A light strip runs up the front cover of our robot. This part frames its lenses and also ties the cover to the chassis. Datum: floor centre; y rearward, z up.

- The cover is 2.5 thick. Its outside on the centreline lies at y −160 (z 250), −152 (z 380) and −142 (z 485). Its opening is 52 wide, from a round foot at z 295 to z 526. Above that it widens toward the neck, and a bib glued behind the cover fills it from z 526 up.
- Five lenses, 42 × 41 × 3, stand 45 apart. The middle one's face is centred at y −144.5, z 411, and all lean back 1 in 10. The lowest has a round foot.
- An LED board, 40 × 212, lies 14 behind the lens faces, with holes 67.5 above and below its middle.
- The deck's top is at z 304. Its front tab has its outer face at y −131 and 3.4 mm holes at x ±30, z 283, reached only from behind.

Light must not stray between fields. Thirty a year.

A curved flange, flat lens seats and chassis feet in one piece would need a costly mould, so at 30 a year I sinter it in PA12 and paint the outside. The wells and the lens seats, ledges included, get an opaque coat too: bare PA12 lets light through, and only 3.6 mm of it stands between two lenses.

A 2.5 mm flange follows the cover's inside and reaches 14 mm beyond the opening at the sides and foot, for glue. The frame stands up through the opening with 0.7 mm of gap at the sides and foot. Each lens has a seat with 0.2 mm of play and rests on a 2 mm ledge. Behind it a well leads to the board. Bars 8 mm wide stand between the wells; they keep the fields apart and take the board's two screws.

Two feet, 8 mm wide, slide over the deck's front edge as the cover goes on. They rest on the deck and stand against the tab, where tapping screws enter from behind. The cover so shows no screw heads.

The part in CadQuery (millimetres):

```python
"""Strip surround."""

import math
import cadquery as cq

SIDES = (1, -1)
PILOT = {2.2: 1.7, 2.9: 2.3}  # for tapping screws in nylon
DECK_Z, DECK_T, DECK_R = 300, 4, 5
DECK_TOP = DECK_Z + DECK_T
SHEET = 2.5  # wall of the formed covers
GLUE = 0.2
BODY_ROWS = [(z, -a, a, f, r, n) for z, a, f, r, n in [(135, 154, -162, 116, 2.8), (250, 154, -160, 116, 2.8), (380, 152, -152, 116, 2.8), (462, 149, -145, 116, 2.8), (485, 145, -142, 113, 2.8),
                                                         (505, 137, -139, 105, 2.8), (530, 122, -131, 96, 2.8), (560, 103, -106, 82, 2.9), (608, 75, -64, 56, 3)]]
BODY_MID = -5
BODY_DRAFT = 2.5
LINING = SHEET + GLUE
STRIP_W = 52
STRIP_LOW = 295
STRIP_TOP = 526
STRIP = cq.Plane((0, -144.5, 411), (1, 0, 0), (0, -10, 1))  # the face of the lenses
FIELD_PITCH, LENS, LENS_T, WELL = 45, (42, 41), 3, 14
FIELDS = [k * FIELD_PITCH for k in (2, 1, 0, -1, -2)]
STRIP_SCREWS = [(0, s * 1.5 * FIELD_PITCH) for s in SIDES]
DECK_FRONT, FOOT_X, FOOT_W, FOOT_SCREW_Z = -122, 30, 8, 283


def outline(half, low, top, r_low, r_top=0):
    """An upright rectangle about u = 0 with rounded lower and upper corners."""
    sketch = cq.Sketch().push([(0, (low + top) / 2)]).rect(2 * half, top - low).reset()
    sketch = sketch.vertices("<Y").fillet(r_low).reset()
    if r_top:
        sketch = sketch.vertices(">Y").fillet(r_top).reset()
    return sketch


def graded(rows):
    """Rows (along, u0, u1, v0, v1, fullness) on smooth curves through the given ones."""
    rates = [[(q - p) / (b[0] - a[0]) for p, q in zip(a, b)] for a, b in zip(rows, rows[1:])]
    slopes = [rates[0], *([2 * p * q / (p + q) if p * q > 0 else 0 for p, q in zip(a, b)] for a, b in zip(rates, rates[1:])), rates[-1]]

    def row(x):
        k = min(max(sum(r[0] <= x for r in rows) - 1, 0), len(rows) - 2)
        h = rows[k + 1][0] - rows[k][0]
        t = (x - rows[k][0]) / h
        r = [(1 + 2 * t) * (1 - t) ** 2 * a + t * (1 - t) ** 2 * h * p + t * t * (3 - 2 * t) * b + t * t * (t - 1) * h * q for a, b, p, q in zip(rows[k], rows[k + 1], slopes[k], slopes[k + 1])]
        return (x, *r[1:])

    first, last = rows[0][0], rows[-1][0]
    count = round((last - first) / 20)
    return [row(first + (last - first) * (200 * k // count) / 200) for k in range(count + 1)]


def ring(z, u0, u1, v0, v1, n, count):
    """Points at even steps round one section, widest at BODY_MID. n: 2 is an ellipse, 6 nearly square."""
    points = []
    for side, high in ((1, v1 - BODY_MID), (-1, v0 - BODY_MID)):
        turns = [(math.cos(k * math.pi / 300), math.sin(k * math.pi / 300) if 0 < k < 300 else 0) for k in range(301)]
        polar = [(c / (f := (abs(c) ** n + s ** n) ** (1 / n)), s / f) for c, s in turns]
        fine = [((u0 + u1) / 2 + side * c * ((u1 - u0) / 2 - abs(high) * s * math.tan(math.radians(BODY_DRAFT))), BODY_MID + high * s, z) for c, s in polar]
        run = [0]
        for a, b in zip(fine, fine[1:]):
            run.append(run[-1] + math.dist(a, b))
        for k in range(count // 2):
            s = run[-1] * k / (count // 2)
            i = sum(r <= s for r in run) - 1
            a, b = cq.Vector(*fine[i]), cq.Vector(*fine[i + 1])
            points.append(a + (b - a) * ((s - run[i]) / (run[i + 1] - run[i])))
    return points[3 * count // 4:] + points[:3 * count // 4]


def body_form(under, count=44):
    """The smooth solid of the body, or what lies so far under its skin."""
    skin = [ring(*r, count) for r in graded(BODY_ROWS)]
    rings = []
    for i, points in enumerate(skin):
        moved = []
        for k, p in enumerate(points):
            round_it = (points[(k + 1) % count] - p).normalized() + (p - points[k - 1]).normalized()
            along = sum(((skin[j + 1][k] - skin[j][k]).normalized() for j in (i - 1, i) if 0 <= j < len(skin) - 1), cq.Vector())
            out = round_it.cross(along).normalized()
            if i in (0, len(skin) - 1):
                out = cq.Vector(out.x, out.y, 0) * (1 / (1 - out.z ** 2))
            moved.append(p - out * under)
        edge = cq.Edge.makeSpline(moved, periodic=True, parameters=list(range(count + 1)))
        rings.append(cq.Wire.assembleEdges([edge]))
    return cq.Solid.makeLoft(rings)


FOOT_Y = DECK_FRONT - DECK_R - DECK_T
FOOT_SCREWS = [(s * FOOT_X, FOOT_SCREW_Z) for s in SIDES]  # driven from behind, under the deck


def strip_outline(more, top):
    half = STRIP_W / 2 + more
    return outline(half, STRIP_LOW - more, top, half - 0.5)


def lens_outline(lowest, more=0.0):
    half, high = LENS[0] / 2 + more, LENS[1] / 2 + more
    return outline(half, -high, high, half - 0.5 if lowest else 2, 2)


# glued behind the front cover
flange = (
    cq.Workplane("XZ", origin=(0, -100, 0))
    .placeSketch(strip_outline(14, STRIP_TOP - 8))
    .extrude(100)
    .cut(body_form(LINING + SHEET))
)
toe, heel = DECK_FRONT + 14, FOOT_SCREW_Z - 5
foot = [(FOOT_Y, heel), (FOOT_Y, DECK_TOP), (toe - 3, DECK_TOP), (toe, DECK_TOP + 1.5), (toe, DECK_TOP + 6), (-170, DECK_TOP + 45), (-170, heel)]
for s in SIDES:  # two feet slide onto the deck and are screwed to its front tab
    flange = flange.union(
        cq.Workplane("YZ", origin=(s * FOOT_X - FOOT_W / 2, 0, 0)).polyline(foot).close().extrude(FOOT_W)
    )
flange = flange.cut(
    cq.Workplane("XZ", origin=(0, FOOT_Y + DECK_T, 0))
    .pushPoints(FOOT_SCREWS)
    .circle(PILOT[2.9] / 2)
    .extrude(DECK_T + 11)
).intersect(body_form(LINING))

part = (
    cq.Workplane("XZ", origin=(0, -100, 0))
    .placeSketch(strip_outline(-0.7, STRIP_TOP - 0.5))
    .extrude(100)
    .intersect(cq.Workplane(STRIP).workplane(offset=-WELL).rect(100, 300).extrude(40))
    .intersect(body_form(0))
    .union(flange)
)
for v in FIELDS:
    seat = cq.Plane(STRIP.toWorldCoords((0, v, -LENS_T)), STRIP.xDir, STRIP.zDir)
    lowest = v == FIELDS[-1]
    part = part.cut(cq.Workplane(seat).placeSketch(lens_outline(lowest, 0.2)).extrude(20))
    part = part.cut(cq.Workplane(seat).placeSketch(lens_outline(lowest, -2)).extrude(-WELL))
part = part.cut(
    cq.Workplane(STRIP)
    .workplane(offset=-WELL)
    .pushPoints(STRIP_SCREWS)
    .circle(PILOT[2.2] / 2)
    .extrude(7)
)

result = part
```
